A 15 kg welding carriage rolls on two parallel rails at walking pace or slower. The wheels on one rail steer it. This undriven wheel runs on the other rail and only carries weight.

Requirements:
- Rail: a square rib 8 mm wide, standing 8 mm above a flat foot.
- It must tolerate the rib lying up to 2.5 mm to either side, yet not leave it.
- The carriage is set down by hand, often a little to one side, and should slide home.
- Pin axis 25 mm above the rib's top.
- A bronze bush, 14 mm outside and 22 mm long, is pressed in.
- The fork is 22.6 mm wide inside.
- Load up to 80 N, with hot spatter and grit on the rail.
- 3,000 a year.

Hot spatter rules out a plastic tread, so I turn the wheel from free-cutting steel and blacken it. Bore and tread come from one chucking, so they run true to each other.

The pin's height sets the tread at 50 mm. The groove is 13 mm wide: the 8 mm rib plus 2.5 mm on each side. Flanges of 58 mm reach 4 mm down beside the rib and stay 4 mm clear of the rail's foot. Their inner edges are chamfered by 2.5 mm, so a carriage set down off-centre slides into place.

At 22 mm wide, the wheel covers the whole bush and has 0.6 mm of side play in the fork. The 14 mm bore has small chamfers to start the bush. The body stays solid, since lightening it would only add cuts.

CAD program (CadQuery, mm):

```python
"""Rear wheel."""

import cadquery as cq

REAR_TREAD = 50
REAR_FLANGE = 58
REAR_WIDTH = 22
FLOAT_GROOVE = 13
GROOVE_LEAD = 2.5  # a carriage that is set down this far aside slides home


def tread(flange, d, width, groove):
    """A double-flanged rim, from one side to the other."""
    half = [
        (flange / 2 - 1, width / 2),
        (flange / 2, width / 2 - 1),
        (flange / 2, groove / 2 + GROOVE_LEAD),
        (flange / 2 - GROOVE_LEAD, groove / 2),
        (d / 2, groove / 2),
    ]
    return [(r, -z) for r, z in half] + half[::-1]


def bore_profile(bore, z0, z1, edge=0.5):
    inner = bore / 2
    return [(inner + edge, z1), (inner, z1 - edge), (inner, z0 + edge), (inner + edge, z0)]


def rear_wheel_profile(groove):
    return tread(REAR_FLANGE, REAR_TREAD, REAR_WIDTH, groove) + bore_profile(14, -REAR_WIDTH / 2, REAR_WIDTH / 2)


groove = FLOAT_GROOVE

wheel = (
    cq.Workplane("XZ")
    .polyline(rear_wheel_profile(groove))
    .close()
    .revolve(360, (0, 0, 0), (0, 1, 0))
)

result = wheel
```
